One of two upright walls of a washdown robot's housing; three arm drives bolt to it. 50 a year. Datum: midway between the gantry bolt columns, at shoulder height; x right, y up.

- Drives at (-178, 0), (62, 0) and (202, 162): spigot 96 mm, 122 mm shoulder seating from behind, 17 mm behind the outer face. Eight M5 screws from outside on a 109 mm circle, from 0°; a 5 mm dowel there at 11.25° (third drive: 101.25°).
- A 126 mm cover seals outside each drive, on its outermost 2 mm.
- Peak torque 250 Nm per drive.
- Gantry: M12 bolts from behind at x = ±300, y = -52 and 58.
- Calibration fixture: M10 at (-113, -88) and (-3, -88), 8 mm dowel between.
- Earth screw M6 inside, at (-190, 90).
- A folded sheet wall is welded behind; a top plate at y = 334.
- Caustic foam, hot jets. Our mill takes 640 mm.

The drives need true seats, and the plate will be pulled by welding. So it is laser cut from 20 mm 316, welded into the housing, and only then ground to 19.5 mm and milled for the drives in one clamping.

- Width is 640 mm, all that the mill takes. Ears of 23 mm radius carry the M12 threads, tapped through because the bolts come from behind.
- Each drive has a 96 mm bore and a 124 mm seat cut 2.5 mm into the back. That leaves 17 mm of plate in front of the drive's shoulder.
- Screw heads sink 5.5 mm into 10 mm pockets. The pockets end at 59.5 mm radius, inside the cover's sealing band at 61 to 63 mm, so the seal runs on unbroken steel.
- Fixture holes are blind, 12 mm deep, and the earth thread is 11 mm deep from inside, so no water gets through.
- The outer edges have a 2 mm chamfer.

The model, in CadQuery:

```python
"""Face plate."""

import math
import cadquery as cq

LINKAGE_X = -58  # the offset lets the front and rear motors pass each other
SHOULDER_PITCH = 240
TILT_AXIS = (202, 162)
PLATE_STOCK, PLATE_SKIM, PLATE_EDGE = 20, 0.5, 2  # the outer face is ground flat after welding
PLATE_T = PLATE_STOCK - PLATE_SKIM
PLATE_TOP, PLATE_TOP_X = 334, 235
PLATE_BOTTOM, PLATE_BOTTOM_X = -105, 212
PLATE_W = 640
EAR_X, EAR_HEIGHTS, EAR_R, EAR_THREAD = 300, (-52, 58), 23, 12  # bolted from behind, so that nothing stands in the arms' way
NOTCH_X, NOTCH_HEIGHTS, NOTCH_R = 289, (-5, 11), 20
GAUGE_Y, GAUGE_PITCH, GAUGE_THREAD, GAUGE_DOWEL, GAUGE_DEPTH = -88, 110, 10, 8, 12  # take the calibration fixture
DRIVE_BORE, DRIVE_SEAT, DRIVE_SEAT_Z, DRIVE_SINK = 96, 124, -17, (10, 5.5)  # bore, back-faced seat and the screws' counterbores
EARTH_AT, EARTH_THREAD, EARTH_DEPTH = (-190, 90), 6, 11
CLOCK_D = 5
DOWEL_PLAY = 0.05
GEARBOX_CIRCLE = 109
GEARBOX_SCREWS = 8
LEAD_IN = 0.5
SCREW_CLEAR = 5.5


def polar(radius, angle, about=(0, 0)):
    return (about[0] + radius * math.cos(math.radians(angle)), about[1] + radius * math.sin(math.radians(angle)))


def bearing_of(a, b):
    """Direction from a to b, in degrees."""
    return math.degrees(math.atan2(b[1] - a[1], b[0] - a[0]))


LEFT_SHOULDER, RIGHT_SHOULDER = (LINKAGE_X - SHOULDER_PITCH / 2, 0), (LINKAGE_X + SHOULDER_PITCH / 2, 0)
DRIVES = {"left": (LEFT_SHOULDER, 0), "right": (RIGHT_SHOULDER, 0), "tilt": (TILT_AXIS, 90)}  # axis, and how the drive is clocked
DRIVE_AXES = [axis for axis, _ in DRIVES.values()]
SCREW_STEP = 360 / GEARBOX_SCREWS
MOUNT_HOLES = [polar(GEARBOX_CIRCLE / 2, SCREW_STEP * k) for k in range(GEARBOX_SCREWS)]
CLOCK_HOLES = [polar(GEARBOX_CIRCLE / 2, clocked + SCREW_STEP / 4, axis) for axis, clocked in DRIVES.values()]
DRIVE_HOLES = [(axis[0] + x, axis[1] + y) for axis in DRIVE_AXES for x, y in MOUNT_HOLES]
EAR_HOLES = [(side * EAR_X, height) for side in (-1, 1) for height in EAR_HEIGHTS]
GAUGE_HOLES = [(LINKAGE_X + side * GAUGE_PITCH / 2, GAUGE_Y) for side in (-1, 1)]


def outline(circles):
    """The outline of a belt laid counter-clockwise round circles (x, y, radius); a negative radius is a hollow, none a sharp corner."""
    pairs = list(zip(circles, circles[1:] + circles[:1]))
    normals = [bearing_of(a, b) - math.degrees(math.acos((a[2] - b[2]) / math.dist(a[:2], b[:2]))) for a, b in pairs]
    path = cq.Workplane("XY").moveTo(*polar(circles[0][2], normals[-1], circles[0]))
    for (a, b), before, after in zip(pairs, normals[-1:] + normals, normals):
        if a[2]:
            sweep = (after - before) % 360 if a[2] > 0 else -((before - after) % 360)
            path = path.threePointArc(polar(a[2], before + sweep / 2, a), polar(a[2], after, a))
        path = path.lineTo(*polar(b[2], after, b))
    return path.close()


def plate_outline():
    side = [(PLATE_BOTTOM_X, PLATE_BOTTOM, 0), (PLATE_W / 2 - EAR_R, EAR_HEIGHTS[0], EAR_R), *((NOTCH_X + NOTCH_R, y, -NOTCH_R) for y in NOTCH_HEIGHTS),
            (PLATE_W / 2 - EAR_R, EAR_HEIGHTS[1], EAR_R), (PLATE_TOP_X, PLATE_TOP, 0)]
    return outline(side + [(-x, y, r) for x, y, r in reversed(side)])


seats = cq.Workplane("XY", origin=(0, 0, -PLATE_T)).pushPoints(DRIVE_AXES).circle(DRIVE_SEAT / 2).extrude(PLATE_T + DRIVE_SEAT_Z)
earth = cq.Workplane("XY", origin=(*EARTH_AT, -PLATE_T)).circle(EARTH_THREAD / 2).extrude(EARTH_DEPTH)

result = (
    plate_outline()
    .extrude(-PLATE_T)
    .faces(">Z").edges().chamfer(PLATE_EDGE)
    .pushPoints(DRIVE_AXES).cskHole(DRIVE_BORE, DRIVE_BORE + 2 * LEAD_IN, 90)
    .cut(seats)
    .pushPoints(DRIVE_HOLES).cboreHole(SCREW_CLEAR, *DRIVE_SINK)  # under the drives' covers
    .pushPoints(CLOCK_HOLES).hole(CLOCK_D + DOWEL_PLAY)
    .pushPoints(EAR_HOLES).hole(EAR_THREAD)  # M12 mounting threads
    .pushPoints(GAUGE_HOLES).hole(GAUGE_THREAD, GAUGE_DEPTH)
    .pushPoints([(LINKAGE_X, GAUGE_Y)]).hole(GAUGE_DOWEL, GAUGE_DEPTH)
    .cut(earth)
)
```
